Our robot vacuum has a UV-C tube that shines down through slots in its floor. I need the part that holds the tube in place and keeps its light out of the robot's inside, where it would age the plastics.

Datum: middle of the tube, on the upper face of the robot's floor; x along the tube. The tube is 5 mm across. Its square end caps, 8 x 8 mm and 9 mm long, make it 102 mm long and lie on the floor. A 1.2 mm lead leaves the top of each cap at x = ±47. Two posts with pilot holes for 2.2 mm screws stand at x = ±58 and are 5.5 mm high. You have 8 mm to the front, 9 mm to the rear and 20 mm of height. The lamp weighs 6 g. We build 60,000 robots a year.

An upturned trough answers both needs: it encloses the tube on five sides, and the floor is the sixth. Black ABS stops the light, and a plain two-part mould forms it.

The room inside is 102.5 x 8.4 mm and 8 mm high. That is the height of the end caps, so the roof holds them on the floor, while the sides leave 0.1 to 0.25 mm for tolerances. Walls are about 1.8 mm and the roof 1.6 mm thick.

Two ears reach out to the posts, 5.5 mm above the floor, with 2.5 mm holes for the screws. They start partway up the end walls, so the mould's parting line steps up under them and no slide is needed. The lower mould half then forms the strip of end wall under each ear. With the 0.6° lean of the wall around it, this strip would be an undercut of 0.06 mm, so it leans the other way, and by 3°, because the steel of the two mould halves meets along its edges. The strip is 5.5 mm high and 8 mm wide at its foot, where 0.4 mm comes off the wall and 1.35 mm remains.

Each lead leaves through a 3 mm hole directly over its cap, the only openings in the roof.

CAD program (OpenSCAD, mm):

```openscad
// Lamp cover, in the robot's coordinates: y points forward, z up, and the brief's datum lies at (0, -67, 14.5).

$fn = 96;

WALL = 2.5;
DRAFT = 0.6;
SHUT_OFF = 3;  // draft where steel meets steel
SMALL_CLEAR = 2.5;
SIDES = [1, -1];

FLOOR = 12;
BED = FLOOR + WALL;
UV_Y = -67;
UV_LENGTH = 102;
UV_CAP = 8;
UV_SCREW_X = 58;
UV_SEAT = 20;

top = BED + UV_CAP;
eps = 0.01;

function lean(height, angle = DRAFT) = height * tan(angle);

// A rounded panel from z0 up to z1; it narrows by the draft as it goes.
module pad(w, h, r, z0, z1, draft = DRAFT) {
    hull()
        for (x = [-1, 1], y = [-1, 1])
            translate([x * (w / 2 - r), y * (h / 2 - r), z0])
                cylinder(h = z1 - z0, r1 = r, r2 = r - lean(z1 - z0, draft));
}

// A cutter, w by h at z0, that narrows up to z1 and is open below.
module pocket(w, h, z0, z1, draft = DRAFT) {
    inset = 2 * lean(z1 - z0, draft);
    grow = 2 * lean(z1 - z0 + eps, draft);
    end = [w - inset, h - inset];
    translate([0, 0, z1])
        mirror([0, 0, 1])
            linear_extrude(height = z1 - z0 + eps,
                           scale = [(end[0] + grow) / end[0], (end[1] + grow) / end[1]])
                square(end, center = true);
}

module bore(x, d, z0, z1) {
    for (side = SIDES)
        translate([side * x, 0, z0 - eps])
            cylinder(h = z1 - z0 + 2 * eps, d = d);
}

module cover() {
    difference() {
        union() {
            pad(UV_LENGTH + 4, UV_CAP + 4, 1.5, BED, top + 1.6);
            pad(2 * UV_SCREW_X + 7, 7, 3, UV_SEAT, UV_SEAT + 1.6, 0);
        }
        for (side = SIDES)  // under each ear the end wall leans outward as it rises, for the lower mould half
            translate([side * (UV_LENGTH / 2 + 3.6), 0, 0])
                pocket(4, 8, BED, UV_SEAT, SHUT_OFF);
        pocket(UV_LENGTH + 0.5, UV_CAP + 0.4, BED, top);
        bore(UV_SCREW_X, SMALL_CLEAR, UV_SEAT, UV_SEAT + 1.6);
        bore(UV_LENGTH / 2 - 4, 3, top, top + 1.6);  // for the leads
    }
}

translate([0, UV_Y, 0])
    cover();
```
